A small servo motor drives its gear train through this pinion, at up to 30,000 rpm and 2.8 mN m, in grease. Taken from the motor's front face, its nose ends at 1.0 mm and its 1.0 mm shaft at 3.5 mm, with six fine ridges, 1.04 mm across, from 1.4 to 3.0 mm; the mating wheel has 39 teeth of module 0.3, 20 degrees, shifted by −0.5, stands 7.05 mm away and moves between 2.3 and 3.2 mm. A fixed half ring of 3.9 mm bore surrounds the place, with a ceiling at 3.8 mm, and 30,000 pinions are needed a year.

The centre distance settles the teeth: 2 x 7.05 / 0.3 − 39 = 8. So few teeth undercut badly, and a shift of +0.5, which the wheel already answers, removes most of that. At full height the shifted tooth would run to a point before its tip; cut down to 3.2 mm outside, it keeps a land of 0.09 mm. This also leaves 0.35 mm to the ring.

The tooth force is only 2.8 / 1.2 = 2.3 N, so free-cutting brass is strong enough. It turns and hobs quickly from bar, and is soft enough for the shaft's ridges to bite. The bore is reamed to 1.0 mm, the shaft's own size: the plain shaft centres the pinion and only the ridges hold it. That leaves 0.47 mm of wall under the teeth.

At 2.1 mm long it covers the shaft from the start of the ridges to the end, and the wheel stays in mesh wherever it floats.

The part in CadQuery (millimetres):

```python
"""Motor pinion. z = 0 is its end toward the motor, 1.4 mm in front of the motor's front face."""

from math import acos, cos, degrees, pi, radians, sin, tan
import cadquery as cq

MOTOR_PINION = dict(module=0.3, teeth=8, shift=0.5, outside=3.2, backlash=0.025)
PRESSURE_ANGLE = 20
MOTOR_PINION_B = 2.1
MOTOR_SHAFT_D = 1.0


def polar(radius, angle):
    return radius * cos(radians(angle)), radius * sin(radians(angle))


def toothed(module, teeth, shift, outside, backlash):
    """The outline of an involute gear, with a tooth on +X."""
    pitch, alpha = module * teeth / 2, radians(PRESSURE_ANGLE)
    base, tip = pitch * cos(alpha), outside / 2
    root = pitch - module * (1.25 - shift)
    start = max(base, root)
    middle = (start + tip) / 2
    thickness = module * (pi / 2 + 2 * shift * tan(alpha)) - backlash

    def half_angle(radius):
        roll = acos(min(base / radius, 1))
        return degrees(thickness / (2 * pitch) + tan(alpha) - alpha - tan(roll) + roll)

    step = 360 / teeth
    outline = cq.Workplane("XY").moveTo(*polar(root, -half_angle(start)))
    for k in range(teeth):
        a = k * step
        if root < start:
            outline = outline.lineTo(*polar(start, a - half_angle(start)))
        outline = (
            outline
            .threePointArc(polar(middle, a - half_angle(middle)), polar(tip, a - half_angle(tip)))
            .threePointArc(polar(tip, a), polar(tip, a + half_angle(tip)))
            .threePointArc(polar(middle, a + half_angle(middle)), polar(start, a + half_angle(start)))
        )
        if root < start:
            outline = outline.lineTo(*polar(root, a + half_angle(start)))
        outline = outline.threePointArc(
            polar(root, a + step / 2), polar(root, a + step - half_angle(start))
        )
    return outline.close()


pinion = (
    toothed(**MOTOR_PINION)
    .extrude(MOTOR_PINION_B)
    .faces(">Z")
    .workplane()
    .hole(MOTOR_SHAFT_D)
)

result = pinion
```
